Parts are sorted on a steel plate behind the track of a bench machine. The plate is 2 mm thick and fixed along its front; both its side edges need carrying and a border. Design one piece that serves left and right, 400 a year.

Datum: an M4 screw that stands 13 mm out of the rail's rear face. The plate's underside is 6.5 mm above it, the plate's side edge is 8 mm outward, and the plate reaches 138 mm back from the rail. Other parts begin 16 mm outward of the screw and 6.5 mm below it. On the right those below begin 7.5 mm below it, and the corner is filled by a round of 6 mm radius, centred 10 mm outward of the screw and 1.5 mm below it.

On the left only, a cable post with an M3 stud 4 mm long goes into the outward face, 46.5 mm behind the rail and level with the screw. Somebody may lean on the far end with 50 N.

The piece is a cantilever on one screw. 50 N at 138 mm is 6.9 N m. The bar's lower edge is 5.5 mm below the screw, so the screw pulls 6,900 / 5.5 = about 1,250 N, which an M4 carries. The bar is 20 mm wide and 12 mm deep under the plate, and sees about 14 MPa.

Milled 6061 suits this. The bar is 138 mm long, with a rebate 2 mm deep in its top. The plate lies in that rebate, level with a rim 5.8 mm wide and 0.2 mm clear of it. The plate also stops the bar from turning on its single screw. The bar's lower outer edge clears the round on the right by 0.3 mm.

Both ends have an M4 thread 14 mm deep, so the same bar turned end for end fits the other side. The M3 hole is in every bar, and only the left one uses it. That is cheaper than two patterns.

CAD program (build123d, mm):

```python
"""Edge bar. Carries and edges the rear loading plate; its screw runs along y.
The origin lies on the screw's axis, halfway along the bar; z is up and the rim is at +x.
The right bar meets the rail with its -y end, the left one with its +y end."""

from math import acos, sin, tan
from build123d import *

PITCH = {3: 0.5, 4: 0.7, 5: 0.8, 6: 1, 8: 1.25}
DRILL_POINT = 0.3
RAIL_IN = 9.5
RAIL_T = 12
RAIL_TOP = 218
RAIL_OUT = RAIL_IN + RAIL_T
TABLE_W = 150
TABLE_T = 2
BAR_W, BAR_H, BAR_RIM, BAR_SCREW_Z = 20, 14, 6, 211.5
BAR_L = RAIL_IN + TABLE_W - RAIL_OUT
TIE_POST_Y = 68
CUT = Mode.SUBTRACT


def front(x, y, z, turn=0):
    return Pos(x, y, z) * Rot(90, 0, 0) * Rot(0, 0, turn)


def rear(x, y, z, turn=0):
    return Pos(x, y, z) * Rot(-90, 0, 0) * Rot(0, 0, turn)


def right(x, y, z, turn=0):
    return Pos(x, y, z) * Rot(0, 90, 0) * Rot(0, 0, turn)


TIE_POST_SEAT = right(8 + BAR_RIM, RAIL_OUT + BAR_L / 2 - TIE_POST_Y, 0)


def outline(*corners, datum=(0, 0)):
    """A face through corners (x, y) or (x, y, radius)."""
    spots = [Vector(c[0] - datum[0], c[1] - datum[1]) for c in corners]
    ends = []
    with BuildSketch() as sketch:
        with BuildLine():
            for k, (spot, corner) in enumerate(zip(spots, corners)):
                if len(corner) == 2:
                    ends.append((spot, spot))
                    continue
                a, b = (spots[k - 1] - spot).normalized(), (spots[(k + 1) % len(spots)] - spot).normalized()
                half, r = acos(a.dot(b)) / 2, corner[2]
                ends.append((spot + a * (r / tan(half)), spot + b * (r / tan(half))))
                ThreePointArc(ends[-1][0], spot + (a + b).normalized() * (r / sin(half) - r), ends[-1][1])
            for k in range(len(ends)):
                if (ends[k - 1][1] - ends[k][0]).length > 1e-6:
                    Line(ends[k - 1][1], ends[k][0])
        make_face()
    return sketch.sketch


def block(x0, x1, y0, y1, z0, z1, mode=Mode.ADD):
    with Locations((x0, y0, z0)):
        Box(x1 - x0, y1 - y0, z1 - z0, align=Align.MIN, mode=mode)


def sink(places, *corners):
    """Cuts holes whose half section runs through corners (r, z)."""
    tool = Solid.revolve((Plane.XZ * outline((0, 0), *corners)).face(), 360, Axis.Z)
    with Locations(*places):
        add(tool, mode=CUT)


def tap_blind(places, m, depth, pitch=None):
    pitch = pitch or PITCH[m]
    core, drilled = (m - pitch) / 2, depth + 3 * pitch
    sink(places, (m / 2, 0), (m / 2, -depth), (core, -depth), (core, -drilled), (0, -drilled - 2 * DRILL_POINT * core))


top = RAIL_TOP - BAR_SCREW_Z
with BuildPart() as bar:
    block(8 + BAR_RIM - BAR_W, 8 + BAR_RIM, -BAR_L / 2, BAR_L / 2, top + TABLE_T - BAR_H, top + TABLE_T)
    block(-BAR_W, 8.2, -BAR_L / 2, BAR_L / 2, top, top + TABLE_T, CUT)
    tap_blind([front(0, -BAR_L / 2, 0), rear(0, BAR_L / 2, 0)], 4, 14)
    tap_blind([TIE_POST_SEAT], 3, 5)  # the left one carries the cable post

result = bar.part
```
